The lower shell of a tethered drone shields its electronics and carries what hangs below. From the tether's axis (x aft, z up from the landing foot) it meets: an aluminium frame at z 267.6, with eight M3 threads 81.5 mm out along four arms at 53° to x, 11.3 mm to either side; a foam-sealed cover at z 277, with M3 threads at (-92, ±35), (158, 0) and (±90, ±145) that may lie 0.5 mm too near the axis or too far from it, and M3 screws at (0, ±94); a belly at z 238, with M3 screws at x -54 and 60, y ±30; four M3 camera dampers at x -152 and -110, y ±11.5, z 251; a 40 × 40 × 10 mm fan at x 143, z 269; and four 54 mm motor pods 272 mm out. The belly also has 6 mm guide pins at (-68, 0) and (124, 0). The shell's underside, at z 245.5, takes a payload's four M4 screws at (±24, ±58), its socket (10 mm thread) at (0, 55) and a 12 mm arming switch at (0, 76). In the rear arms a beacon camera at (82, 76) and a rangefinder at (82, -76) look down, each held by two 2.2 mm thread-forming screws. The belly pulls with 100 N and a slung payload with 40 N; cooling air must pass, rain must drain, and it may reach 70 °C. Yearly need: 100.

A large shell with many inner posts, wanted 100 times a year, suits sintered PA12: it needs no mould, and the posts cost little extra. The wall is 2 mm.

Eight posts reach up to the frame. Their 4.8 mm holes take brass sleeves, so the screws' preload doesn't creep away in the nylon. Ribs 2 mm thick, rising 7 mm over the floor, lead the belly's and the payload's pull to these posts.

The cover's screws pass slots of 3.6 × 4.4 mm that point to the middle. An M3 screw can shift 0.7 mm either way along them, more than the 0.5 mm asked.

Over 50 K the nylon outgrows the aluminium arms by about 1.1 mm, so the shell ends 1.4 mm short of each pod. A lip 1.2 mm thick stands 3 mm above the seam and sheds rain outward; 3 mm holes drain the floor. Beside the hatch the ribs close off eight pockets, where water would stand 3 mm deep and then spill over the hatch's coaming into the belly, so each pocket has a hole of its own, at (±37, ±50), (55, ±47) and (-52, ±47). Slots under the front arms and the tail let the fan's air through.

CAD program (CadQuery, mm):

```python
"""Lower hull."""

import functools
import math
import cadquery as cq

SIDES = (1, -1)
M3_COARSE = 3.6  # ISO 273 coarse, between the two large shells
INSERT_HOLE, INSERT_L, INSERT_BOSS = 4, 4, 9  # brass heat-set insert M3
M4_INSERT = (5, 6)  # hole and length
TUNNEL_BORE, TUNNEL_D, TUNNEL_END = 7.4, 10.4, 4  # sunk way for an M3 cap screw and its driver
M3_LIMITER = (4.8, 3.2, 7)
LIMITER_HEAD = 1
PILOT = 1.7
TAPPING_BOSS = 5.6
PLAY = 0.3  # between a printed piece and its neighbour
SHEET = 1.9
ARM_Z = 279  # middle of the arms
ARM_ANGLE = 53  # off the nose line
MOTOR_R = 272
ARMS = {"front left": 180 + ARM_ANGLE, "front right": 180 - ARM_ANGLE, "rear right": ARM_ANGLE, "rear left": -ARM_ANGLE}
WALL = 2
CREST_Z, BEVEL_W, BEVEL_H = 281.5, 2.5, 3.5
KEEL_Z = 245.5
WAIST = [(-30, 312, 32, 116.5, 261, 76, KEEL_Z), (0, 310, 32, 103, 261, 92, KEEL_Z), (30, 308.5, 32, 116.5, 261, 76, KEEL_Z)]  # flows from one arm into the next
NOSE = [(-166, 285, 12, 22, 266, 14, 254), (-156, 287, 14, 30, 262, 23, KEEL_Z), (-68, 314.5, 30, 66, 261, 48, KEEL_Z), WAIST[0]]
TAIL = [WAIST[-1], (54, 307, 32, 70, 261, 50, KEEL_Z), (150, 301.5, 22, 40, 261, 30, KEEL_Z), (170, 300.5, 14, 24, 272, 16, 262)]
FAIRING = [(24, 307, 14, 40, 260, 33, 252), (72, 305, 14, 54, 260, 47, 252), (262, 290.5, 9, 18, 275, 12, 266.5)]
SEAM_Z, LIP_T, LIP_H = 277, 1.2, 3  # the hull's lip stands up inside the cover and sheds rain outward
GASKET_FITTED = 0.7
COVER_SCREWS = [(-92, 35), (-92, -35), (158, 0)]  # from below
COVER_SLOT = 4.4  # the screws from below pass slots that point to the middle, as hull and cover shrink unequally
WAIST_SCREWS = [(0, s * 94) for s in SIDES]
FAIRING_SCREW = (170, 15)  # along and across each arm
RIB_H, KEY_HOLE = 9, 4  # ribs over the keel, and ways for a key to the pods' lower screws
WEIR_R, DRAIN, COAMING_H = 204, 3, 3  # rain that gets in at a pod stops at the weir and drains
HULL_DRAINS = [(x, s * y) for x, y in ((-12, 82), (12, 82), (72, 43.5), (-52, 47), (-37, 50), (37, 50), (55, 47)) for s in SIDES]  # the last four pairs drain the pockets between the ribs
SIDE_VENT_X, SIDE_VENT_Z, SIDE_VENT_PITCH, SIDE_VENT = 104.5, 242.5, 4, (5, 1.8)
ARM_VENT_R, ARM_VENT_T, ARM_VENT = 118, (5, 12, 19), (34, 3)  # air inlets under the front arms
TAIL_VENT_X, TAIL_VENT_Y, TAIL_VENT = 159.5, (7.5, 12, 16.5, 21), (16, 3)  # air outlets under the tail
END_VENT_Y, END_VENT_Z, END_VENT = 11, (266, 271), (14, 3)  # and in its end
HARD_POINTS = [(a * 24, b * 58) for a in SIDES for b in SIDES]  # four M4 for a payload that straddles the belly
PAYLOAD_SOCKET_AT, PAYLOAD_SOCKET_HOLE, ARMING_AT, ARMING_HOLE = (0, 55), 10.2, (0, 76), 12.2
BELLY_TOP, BELLY_FLOOR = 238, 185
BELLY_PROFILE = [(-81, 247), (-67.5, 207.5), (-37, BELLY_FLOOR), (36, BELLY_FLOOR), (104, 191), (151.5, 247)]
BELLY_PLAN = [(-90, 27), (-45, 42), (50, 42), (160, 28)]  # half widths at the top
BELLY_LEAN = 4
SKIRT = 1
HATCH_X = (-73.5, 131)  # opening between hull and belly
BELLY_SCREWS = [(x, s * 30) for x in (-54, 60) for s in SIDES]
GUIDE_PINS = [(-68, 0), (124, 0)]
GUIDE_D = 6
GUIDE_LUG = 12
SPAR = 15
SPAR_R = 52
STUD_IN = 17
CLAMP_BASE = 2
CLAMP_HOLE = (12.5, 11.3)
CLAMP_R = SPAR_R + STUD_IN
SHELF_Z = ARM_Z - SPAR / 2 - CLAMP_BASE  # top of the lower plate
LOWER_Z = SHELF_Z - SHEET
POD_R = 27
POD_GAP = 1.4  # hull and cover end so far short of a pod, as nylon grows more than the spars in the heat
EAR_H = 5
EAR_SCREWS, EAR_Y = (-38, -55), 12.7
PAN_X, PAN_Z = -131, 244  # the pan motor's turning face
GM_H = 15
DAMPER_H = 8
DAMPERS = [(a * 21, b * 11.5) for a in SIDES for b in SIDES]
DAMPING_PLATE, DAMPING_R = (51, 32), 4.5  # it enters the nose crosswise from below and is turned a quarter
DAMPING_Z, PAN_HOLE = PAN_Z + GM_H, 39
PAN_STOP_R, PAN_STOP_D, PAN_STOP_H = 22.3, 5, 4.5  # keeps the unpowered gimbal from winding up its leads
FAN_X = 138
FAN_Z = 269
FAN_S = 40
FAN_T = 10
FAN_BORE = 37.4
SENSOR_AT, SENSOR_Z, SENSOR_EAR_H, SENSOR_LENS_L = (110, 20), 258.5, 6, 3.5  # along and across a rear arm, clear of the docking rod that runs under the arm
BEACON_EARS = [(0, 15), (0, -15)]
BEACON_LENS = 10
RANGER_EARS = [(0, 17), (0, -17)]
RANGER_EYES = 6.5
RANGER_LENS = 8


def turned(r, t, angle):
    """The place r along and t across an arm that stands at this angle."""
    c, s = math.cos(math.radians(angle)), math.sin(math.radians(angle))
    return (r * c - t * s, r * s + t * c)


def mirrored(x, y):
    """A place by the rear right arm, and its like by the others, in the order of ARMS."""
    return [(-x, -y), (-x, y), (x, y), (x, -y)]


def shifted(places, x, y=0):
    return [(x + u, y + v) for u, v in places]


def inset(points, by):
    """A counterclockwise polygon with each side moved inward."""
    moved = []
    for a, b, c in zip(points[-1:] + points[:-1], points, points[1:] + points[:1]):
        m, n = (((p[1] - q[1]) / math.dist(p, q), (q[0] - p[0]) / math.dist(p, q)) for p, q in ((a, b), (b, c)))
        k = by / (1 + m[0] * n[0] + m[1] * n[1])
        moved.append((b[0] + (m[0] + n[0]) * k, b[1] + (m[1] + n[1]) * k))
    return moved


def both_sides(half):
    """A whole outline from its right half, listed from the bottom up."""
    return half + [(-u, v) for u, v in reversed(half)]


def posts(places, diameter, low, high, on="XY"):
    """Round posts, or the holes they cut, from low to high."""
    return cq.Workplane(on).workplane(offset=low).pushPoints(places).circle(diameter / 2).extrude(high - low)


def block(x, y, z):
    """A block between limits."""
    return cq.Workplane("XY", origin=(x[0], y[0], z[0])).box(x[1] - x[0], y[1] - y[0], z[1] - z[0], centered=False)


def prism(points, low, high):
    """An upright prism from low to high."""
    return cq.Workplane("XY", origin=(0, 0, low)).polyline(points).close().extrude(high - low)


def slots(length, width, places, low, high, on="XY", angle=0):
    """Round-ended slots from low to high, at this angle to x."""
    return cq.Workplane(on).workplane(offset=low).pushPoints(places).slot2D(length, width, angle).extrude(high - low)


def about(middle, size):
    return (middle - size / 2, middle + size / 2)


def insert_holes(places, face, way=-1):
    """Holes for heat-set inserts in a face, which they enter upward (1) or downward (-1)."""
    return posts(places, INSERT_HOLE, *sorted((face, face + way * (INSERT_L + 1.5))))


CENTRE = [(0, 0)]
ALL = (-400, 400)
COVER_PLACES = COVER_SCREWS + mirrored(*turned(*FAIRING_SCREW, ARM_ANGLE))
CLAMP_OUTER = [turned(CLAMP_R + CLAMP_HOLE[0], s * CLAMP_HOLE[1], a) for a in ARMS.values() for s in SIDES]
SENSORS = [
    cq.Plane(
        origin=(*turned(SENSOR_AT[0], -s * SENSOR_AT[1], s * ARM_ANGLE), SENSOR_Z),
        xDir=(*turned(0, 1, s * ARM_ANGLE), 0),
        normal=(0, 0, 1),
    )
    for s in SIDES
]  # beacon camera, rangefinder
SENSOR_EARS = [frame.toWorldCoords(ear).toTuple()[:2] for frame, ears in zip(SENSORS, (BEACON_EARS, RANGER_EARS)) for ear in ears]
MOTORS = [turned(MOTOR_R, 0, a) for a in ARMS.values()]


def faceted(rows, wall, ends=(1, 1), ruled=True):
    """A faceted body along x through the rows; with a wall, the room inside it, which is shorter at its closed ends."""
    sections = []
    for k, (x, top, ridge, half, knuckle, keel, bottom) in enumerate(rows):
        bevel = min(BEVEL_H, 0.4 * (top - CREST_Z))
        outline = both_sides([(keel, bottom), (half, knuckle), (half, CREST_Z), (half - BEVEL_W, CREST_Z + bevel), (ridge, top)])
        x += wall * (ends[0] * (k == 0) - ends[1] * (k == len(rows) - 1))
        sections.append(cq.Wire.makePolygon([cq.Vector(x, y, z) for y, z in inset(outline, wall)], close=True))
    return cq.Workplane(obj=cq.Solid.makeLoft(sections, ruled))


@functools.cache
def airframe(wall=0):
    """The fuselage with its four tapered arms."""
    fairing = faceted(FAIRING, wall)
    body = (
        faceted(NOSE, wall, (1, 0))
        .union(faceted(WAIST, wall, (0, 0), ruled=False))
        .union(faceted(TAIL, wall, (0, 1)))
    )
    for angle in ARMS.values():
        body = body.union(fairing.rotate((0, 0, 0), (0, 0, 1), angle))
    return body


def seam_plan(wall, low, high):
    """The airframe's outline at the seam, so far inside its skin, as a plate from low to high."""
    plate = airframe(wall).section(SEAM_Z).faces().extrude(high - low, combine=False)
    return plate.translate((0, 0, low - SEAM_Z))


def seam_band(outer, inner, low, high):
    """A band round the airframe, between two depths under its skin; the pods cut it in four."""
    return (
        seam_plan(outer, low, high)
        .cut(seam_plan(inner, low, high))
        .cut(posts(MOTORS, 2 * (POD_R + POD_GAP), low, high))
    )


def belly_plan(by):
    return inset([(x, -y) for x, y in BELLY_PLAN] + BELLY_PLAN[::-1], by)


def belly_body(by):
    """The belly's wedge, with each face moved inward; it stands a little above its seam."""
    (_, top), lean = BELLY_PROFILE[0], math.tan(math.radians(BELLY_LEAN))
    sections = [
        cq.Wire.makePolygon([cq.Vector(x, y, z) for x, y in belly_plan(by + (BELLY_TOP - z) * lean)], close=True)
        for z in (BELLY_FLOOR - WALL, top + WALL)
    ]
    profile = cq.Workplane("XZ").polyline(inset(BELLY_PROFILE, by)).close().extrude(ALL[1], both=True)
    return cq.Workplane(obj=cq.Solid.makeLoft(sections)).intersect(profile)


EAR_CLEAR = [(EAR_SCREWS[0], EAR_Y), (EAR_SCREWS[1], -EAR_Y)]

skin, inside, skirt = airframe(), airframe(WALL), belly_body(-SKIRT)
floor, rim, dampers, fan = KEEL_Z + WALL, SEAM_Z - GASKET_FITTED, shifted(DAMPERS, PAN_X), about(FAN_X + FAN_T / 2, FAN_T + 2 * WALL + PLAY)
ledge, lip = seam_band(WALL / 2, WALL + PLAY + LIP_T, rim - LIP_T, rim), seam_band(WALL + PLAY, WALL + PLAY + LIP_T, rim, SEAM_Z + LIP_H)
lap = belly_plan(WALL + 2 * PLAY)
lap_x = (HATCH_X[0] - LIP_T, HATCH_X[1] + LIP_T)

# ribs from each post to the nearest lug of the belly, and from each hard point to a post and to the coaming
ribs = cq.Sketch()
for start, ends in [*[(post, BELLY_SCREWS) for post in CLAMP_OUTER], *[((x, y), ends) for x, y in HARD_POINTS for ends in (CLAMP_OUTER, [(x, math.copysign(BELLY_PLAN[1][1] - WALL, y))])]]:
    end = min(ends, key=lambda place: math.dist(place, start))
    middle = ((start[0] + end[0]) / 2, (start[1] + end[1]) / 2)
    angle = math.degrees(math.atan2(end[1] - start[1], end[0] - start[0]))
    ribs = ribs.push([middle]).slot(math.dist(start, end), WALL, angle).reset()
ribs = ribs.push(HARD_POINTS).circle(TUNNEL_D / 2).reset().clean()

room = (
    inside
    .cut(posts(COVER_PLACES + WAIST_SCREWS, TUNNEL_D, KEEL_Z, ARM_Z))
    .cut(posts(CLAMP_OUTER, TUNNEL_D, KEEL_Z, LOWER_Z))  # posts under the frame
    .cut(cq.Workplane("XY", origin=(0, 0, KEEL_Z)).placeSketch(ribs).extrude(RIB_H))
)
coaming = (KEEL_Z, floor + COAMING_H)
room = room.cut(prism(lap, *coaming).intersect(block(lap_x, about(0, 200), coaming)))  # coaming round the hatch
weir_top = ARM_Z - SPAR / 2 - 2 * PLAY
weir = block(about(WEIR_R, LIP_T), about(0, 2 * FAIRING[1][3]), (weir_top - (ARM_Z - KEEL_Z), weir_top))
for angle in ARMS.values():
    room = room.cut(weir.rotate((0, 0, 0), (0, 0, 1), angle))
room = (
    room
    .cut(posts(dampers, INSERT_BOSS, KEEL_Z, DAMPING_Z - DAMPER_H))
    .cut(posts(SENSOR_EARS, TAPPING_BOSS, KEEL_Z, SENSOR_Z + SENSOR_EAR_H))
    .cut(block((fan[0], fan[0] + WALL), about(0, 100), (KEEL_Z, rim - LIP_T / 2)))  # bulkhead
    .cut(block(fan, about(0, FAN_S + 2 * WALL + PLAY), (KEEL_Z, ARM_Z)))  # fan's cradle
)

keel = skirt.intersect(block(ALL, ALL, (BELLY_TOP, KEEL_Z + WALL / 2)))

hatch_z = (BELLY_TOP - LIP_H, floor + COAMING_H + 1)
hatch = (
    prism(belly_plan(WALL + 2 * PLAY + LIP_T), *hatch_z)
    .intersect(block(HATCH_X, about(0, 200), hatch_z))
    # lugs for the belly's screws
    .cut(slots(3 * TUNNEL_D + 1, TUNNEL_D + 1, [(x, y + math.copysign(TUNNEL_D, y)) for x, y in BELLY_SCREWS], *hatch_z, angle=90))
    # and for its guide pins
    .cut(slots(3 * GUIDE_LUG, GUIDE_LUG, [(x + math.copysign(GUIDE_LUG, x), y) for x, y in GUIDE_PINS], *hatch_z))
)

# lap that locates the belly
lap_z = (BELLY_TOP - WALL, BELLY_TOP)
belly_lap = prism(lap, *lap_z).intersect(block(lap_x, about(0, 200), lap_z))
for x, y in BELLY_SCREWS:
    belly_lap = belly_lap.cut(block(about(x, TUNNEL_D + 2), about(y, 4 * TUNNEL_D), lap_z))

hull = (
    skin
    .union(keel)
    .union(belly_lap)
    .cut(room)
    .intersect(block(ALL, ALL, (BELLY_FLOOR, rim)))
    .cut(hatch)
    .cut(posts(MOTORS, 2 * (POD_R + POD_GAP), KEEL_Z, ARM_Z))
    .union(ledge)
    .union(lip)
    .union(posts(COVER_PLACES + WAIST_SCREWS, INSERT_BOSS, rim, SEAM_Z))  # the cover stops on these, and so squeezes its gasket no further
    .cut(posts(COVER_PLACES, TUNNEL_BORE, BELLY_TOP, SEAM_Z - TUNNEL_END))
)
for x, y in COVER_PLACES:
    hull = hull.cut(slots(COVER_SLOT, M3_COARSE, [(x, y)], BELLY_TOP, SEAM_Z + 1, angle=math.degrees(math.atan2(y, x))))
hull = (
    hull
    .cut(posts(CLAMP_OUTER, TUNNEL_BORE, BELLY_TOP, LOWER_Z - TUNNEL_END + LIMITER_HEAD))  # ways for the frame's screws
    .cut(posts(CLAMP_OUTER, M3_LIMITER[0], BELLY_TOP, LOWER_Z + 1))
    .cut(insert_holes(WAIST_SCREWS, SEAM_Z))
    .cut(insert_holes(BELLY_SCREWS, BELLY_TOP, 1))
    .cut(posts(HARD_POINTS, M4_INSERT[0], KEEL_Z, KEEL_Z + M4_INSERT[1] + 1.5))
    .cut(posts(GUIDE_PINS[:1], GUIDE_D + 2 * PLAY, BELLY_TOP - WALL, floor + COAMING_H))
    .cut(slots(GUIDE_D + 6 * PLAY, GUIDE_D + 2 * PLAY, GUIDE_PINS[1:], BELLY_TOP - WALL, floor + COAMING_H))
)
for x, y in GUIDE_PINS:
    hull = hull.cut(cq.Workplane(obj=cq.Solid.makeCone(GUIDE_D / 2 + PLAY + 1, GUIDE_D / 2, 1 + PLAY, cq.Vector(x, y, BELLY_TOP - WALL))))
plate_way = block(
    about(PAN_X, DAMPING_PLATE[1] + 2 * PLAY), about(0, DAMPING_PLATE[0] + 2 * PLAY), (KEEL_Z - 1, DAMPING_Z - 1)
).edges("|Z").fillet(DAMPING_R)  # way in for the damping plate
hull = (
    hull
    .cut(posts(dampers, INSERT_HOLE, KEEL_Z - 1, DAMPING_Z))
    .cut(posts([(PAN_X, 0)], PAN_HOLE, KEEL_Z - 1, DAMPING_Z))
    .cut(plate_way)
    .union(posts([(PAN_X - PAN_STOP_R, 0)], PAN_STOP_D, KEEL_Z - PAN_STOP_H, floor - 1))
    .cut(posts([turned(MOTOR_R + x, -y, a) for a in ARMS.values() for x, y in EAR_CLEAR], KEY_HOLE, KEEL_Z, ARM_Z - EAR_H))
    .cut(posts(HULL_DRAINS + [turned(WEIR_R + DRAIN, 0, a) for a in ARMS.values()], DRAIN, KEEL_Z, LOWER_Z))
    .cut(posts([PAYLOAD_SOCKET_AT], PAYLOAD_SOCKET_HOLE, KEEL_Z, floor))
    .cut(posts([ARMING_AT], ARMING_HOLE, KEEL_Z, floor))
    .cut(posts(SENSOR_EARS, PILOT, SENSOR_Z, SENSOR_Z + SENSOR_EAR_H))
    .cut(posts(CENTRE, BEACON_LENS + 1, -2 * SENSOR_LENS_L, 0, SENSORS[0]))
    .cut(posts([(0, s * RANGER_EYES) for s in SIDES], RANGER_LENS + 1, -2 * SENSOR_LENS_L, 0, SENSORS[1]))
    .cut(block(about(FAN_X + FAN_T / 2, FAN_T + PLAY), about(0, FAN_S + PLAY), (FAN_Z - FAN_S / 2, ARM_Z)))
    .cut(posts([(0, FAN_Z)], FAN_BORE - 1, fan[0] - 1, fan[1] + 1, "YZ"))
    # air inlets in the skirt
    .cut(slots(*SIDE_VENT, [(SIDE_VENT_X + k * SIDE_VENT_PITCH, SIDE_VENT_Z) for k in (-1, 0, 1)], -BELLY_PLAN[1][1], BELLY_PLAN[1][1], "XZ", 70))
)
for angle in list(ARMS.values())[:2]:
    hull = hull.cut(slots(*ARM_VENT, [turned(ARM_VENT_R, s * t, angle) for t in ARM_VENT_T for s in SIDES], KEEL_Z, LOWER_Z, angle=angle))
hull = (
    hull
    .cut(slots(*TAIL_VENT, [(TAIL_VENT_X, s * y) for y in TAIL_VENT_Y for s in SIDES], KEEL_Z, END_VENT_Z[0] - 2))
    .cut(slots(*END_VENT, [(s * END_VENT_Y, z) for z in END_VENT_Z for s in SIDES], TAIL[-1][0] - WALL, TAIL[-1][0], "YZ"))
)

result = hull
```
